On each corner of a rover, two upright links stand one on each side of a steering yoke. Two of these parts, one above the other, go through the yoke and hold the links.

- Yoke: 12 mm thick, with 5.5 mm H7 bores. The part must stay put in it without screws.
- Links: inner faces 16 mm either side of the yoke's middle, each with a round recess 5.5 mm across and 1.5 mm deep.
- The links carry bearings for the swing arms, so their distance and position must come from this part, not from the screws.
- One M3 screw comes through each link from outside.
- When a wheel hits a kerb, an end of the lower part may take up to 300 N crosswise, 19 mm from the yoke's middle, and both parts are pushed endwise.

Make 1,200 a year.

Locating and spacing can both be done by one turned pin of 6061-T6. It is 35 mm long, so its end faces seat on the bottoms of the two recesses and set the links' distance directly.

The middle 12 mm is 5.52 mm across and is pressed into the yoke. Both ends are 5.47 mm, which slides into the recesses and lets one end pass through the yoke's bore first. A 7 mm collar stops the pin at the right depth; it ends 0.4 mm short of the link, so it cannot fight the end face. The two pins of a corner go in from opposite sides, so endwise blows meet a collar either way.

Bending at the yoke's face is at worst 300 N x 13 mm = 3.9 N m, or 240 MPa in the 5.47 mm section. The yield is about 275 MPa, so this needs a kerb test. Each end has an M3 thread 8 mm deep.

The model, in OpenSCAD:

```openscad
// Link spacer. Pressed through the yoke up to its collar, the two from opposite sides; its ends locate both links.

$fn = 96;
eps = 0.01;

LEAD_IN = 0.3;
TAP_DRILL = 2.5;  // M3

LINK_V = 16;
// bore and recesses; the middle is so much larger, the ends so much smaller; depth of a recess
DOWEL_D = 5.5;
DOWEL_TIGHT = 0.02;
DOWEL_PLAY = 0.03;
LINK_RECESS = 1.5;
SPACER_COLLAR = 7;
SPACER_TAPPED = [8, 10];  // depth of the thread, of the drilled hole
YOKE_T = 12;

SPACER_HALF = LINK_V + LINK_RECESS;
DOWEL_FREE = DOWEL_D - DOWEL_PLAY;
DOWEL_PRESSED = DOWEL_D + DOWEL_TIGHT;
DOWEL_EDGE = 0.2;
COLLAR_END = LINK_V - 0.4;

// A blind tapped hole, down from z = 0.
module tapped(size, depth, drilled) {
    core = TAP_DRILL / 2;
    rotate_extrude()
        polygon([
            [0, eps],
            [0, -drilled - core * tan(31)],
            [core, -drilled],
            [core, -depth],
            [size / 2, -depth],
            [size / 2, eps]
        ]);
}

// The outside, from its section as [radius, z].
module outside() {
    free = DOWEL_FREE / 2;
    pressed = DOWEL_PRESSED / 2;
    collar = SPACER_COLLAR / 2;
    rotate_extrude()
        polygon([
            [0, -SPACER_HALF],
            [free - DOWEL_EDGE, -SPACER_HALF],
            [free, -SPACER_HALF + DOWEL_EDGE],
            [free, -YOKE_T / 2 - DOWEL_EDGE],
            [pressed, -YOKE_T / 2],
            [pressed, YOKE_T / 2],
            [collar - LEAD_IN, YOKE_T / 2],
            [collar, YOKE_T / 2 + LEAD_IN],
            [collar, COLLAR_END - LEAD_IN],
            [collar - LEAD_IN, COLLAR_END],
            [free, COLLAR_END],
            [free, SPACER_HALF - DOWEL_EDGE],
            [free - DOWEL_EDGE, SPACER_HALF],
            [0, SPACER_HALF]
        ]);
}

module spacer() {
    difference() {
        outside();
        for (side = [0, 1])
            mirror([0, 0, side])
                translate([0, 0, SPACER_HALF])
                    tapped(3, SPACER_TAPPED[0], SPACER_TAPPED[1]);
    }
}

spacer();
```
